Six screw heads round a robot sensor need a cover that a fitter can take off and put back by hand whenever the sensor is mounted. The heads lie 0.2 mm below a cylindrical seat, 73 mm in diameter and 8.5 mm wide, between two shoulders 74 mm in diameter. The cover should finish flush with those shoulders.

The seat is interrupted once, by a notch 15 mm wide, with parallel sides and outer edges rounded to 0.5 mm. The wall there is 3.5 mm thick. A cable gland 12.3 mm wide stands in the middle of the notch and must stay clear. The cover carries no load beyond its own grip, and sees coolant splashes. Quantity: 1,000 a year.

A cover that comes off without tools can hold itself by spring, so this is an open strip with a hook at each end. It is cut from 0.5 mm PET sheet, which fills the step between the 73 mm seat and the 74 mm shoulders, and coolant does not rust it.

The strip is 8.3 mm wide, so it drops into the 8.5 mm seat with 0.2 mm to spare. It is set hot round a form, tighter than it sits, so that it grips the seat.

The ends turn in round the notch's rounded edges and run 2 mm on past the centre of the bend. They stay within the 3.5 mm wall. With a hook on each side the notch is still 14 mm wide, which leaves over 0.8 mm on each side of the gland.

CAD program (CadQuery, mm):

```python
"""Band. A springy strip that covers the six screw heads. It is drawn as it sits, and is set tighter than that. It is unhooked by hand, to mount the sensor or to take it off the robot."""

import math
import cadquery as cq

HOUSING_D = 74
BAND_W = 8.5  # its seat, between the two shoulders
BAND_PLAY = 0.2  # the strip is cut this much narrower, so that it drops in
STRIP_W = BAND_W - BAND_PLAY
BAND_T = 0.5
BAND_HOOK = 2  # its ends hook into the notch for the gland
BAND_SEAT_R = HOUSING_D / 2 - BAND_T
NOTCH_W = 15  # for the gland
NOTCH_EDGE = 0.5


def notched_seat(cover=0):
    """The band's seat, with the notch along +X; or the outside of what covers it."""
    notch = cq.Workplane("XY").box(
        HOUSING_D, NOTCH_W - 2 * cover, STRIP_W, centered=(False, True, False)
    )
    return (
        cq.Workplane("XY")
        .circle(BAND_SEAT_R + cover)
        .extrude(STRIP_W)
        .cut(notch)
        .edges("|Z")
        .edges(">X")
        .fillet(NOTCH_EDGE + cover)
    )


def hook_centre():
    """Centre of the notch's rounded edge, on the +Y side."""
    y = NOTCH_W / 2 + NOTCH_EDGE
    return cq.Vector(math.sqrt((BAND_SEAT_R - NOTCH_EDGE) ** 2 - y ** 2), y)


outside, inside = notched_seat(BAND_T), notched_seat()
opening = cq.Workplane("XY").box(
    hook_centre().x - BAND_HOOK, NOTCH_W + BAND_T, STRIP_W, centered=(False, True, False)
)
band = outside.cut(inside).cut(opening)

result = band
```
